An air cylinder pushes a sled with a battery module out of a gripper and pulls it back. This part connects the piston rod to the sled.

- Datum: the rod's axis, level.
- The rod ends in a shoulder 16 across, then an M12 × 1.25 thread 24 long, with a nut 6 high.
- The sled's keel is a bar 38 wide. Its flat underside is 29 above the datum. Two M6 screws come down through it, 20 apart across the rod.
- The cylinder pushes with 750 N and pulls with 630 N.
- With the sled home, two clamps press the module back against the sled's hook with 630 N each. Only this part and the rod hold the sled against them.
- The rod and the sled's guides are never quite in line, so the rod needs a little freedom sideways.
- Room: no wider than the keel, and 36 below the datum.
- 500 a year.

The rod needs a hole across its axis, and the keel needs threads facing up. A small upright plate gives both: the hole in its face, the two M6 threads in its top edge.

The clamps load the lug most: they press it against the rod's shoulder with 2 × 630 = 1260 N. This acts 29 mm below the keel, so it tries to tip the lug. The screws sit in the middle of the thickness, 7.5 mm from the edge it tips about. They take 1260 × 29 / 7.5 = 4.9 kN, 2.4 kN each, which is easy for M6 in steel. So I choose S235, 15 mm thick. With the nut that uses 21 of the rod's 24 mm of thread.

The hole is 13 mm for a 12 mm thread and lets the rod find its own line before the nut is tightened. There is 12.5 mm of metal on each side of it and 13.5 below. The plate is 38 wide, like the keel, and reaches 20 below the rod.

It is laser-cut, tapped, tumbled to break the edges, and zinc plated.

The model, in FreeCAD:

```python
"""Rod lug, drawn lying flat: the rod's axis is z, its shoulder bears on z = 0, and the keel is toward +y."""

import math
import FreeCAD as App
import Part
from FreeCAD import Vector

PITCH = {3: 0.5, 4: 0.7, 5: 0.8, 6: 1, 8: 1.25, 10: 1.5, 12: 1.75, 14: 2, 16: 2, 20: 2.5}
FRAME_THICK = 15
RIB_OUT = 62
RIB_IN = RIB_OUT - FRAME_THICK
RAIL_BED = 22
RAIL_UNDER = -562
MODULE_UNDER = RAIL_UNDER + RAIL_BED + 1
SLED_THICK = 12
KEEL_HIGH = 32
GUIDE_HIGH = 28
Y = Vector(0, 1, 0)


def tapped(at, way, d, deep):
    """A tapped hole from a point in a face that looks one way: its thread, drill and drill point."""
    # The drill's diameter, and the depth of its full diameter.
    drill, drill_deep = d - PITCH[d], deep + 2.5 * PITCH[d]
    point = drill / 2 * math.tan(math.radians(20))
    return [
        Part.makeCylinder(d / 2, deep + 1, at - way * deep, way),
        Part.makeCylinder(drill / 2, drill_deep + 1, at - way * drill_deep, way),
        Part.makeCone(drill / 2, 0, point, at - way * drill_deep, way * -1),
    ]


PULLER_UP = -612
KEEL_HALF, SLED_UNDER = RIB_IN - GUIDE_HIGH, MODULE_UNDER - SLED_THICK
LUG_THICK = 15
LUG_TOP = SLED_UNDER - KEEL_HIGH - PULLER_UP
LUG_SPOTS = [(-10, 0), (10, 0)]

piece = Part.makeBox(2 * KEEL_HALF, LUG_TOP + 20, LUG_THICK, Vector(-KEEL_HALF, -20, 0))
corners = [e for e in piece.Edges if e.BoundBox.ZLength > LUG_THICK / 2]
piece = piece.makeFillet(2, corners)
piece = piece.cut(Part.makeCylinder(13 / 2, LUG_THICK + 2, Vector(0, 0, -1)))

for u, v in LUG_SPOTS:
    for tool in tapped(Vector(u, LUG_TOP, LUG_THICK / 2 - v), Y, 6, 15):
        piece = piece.cut(tool)

result = piece.removeSplitter()
Part.show(result)
```
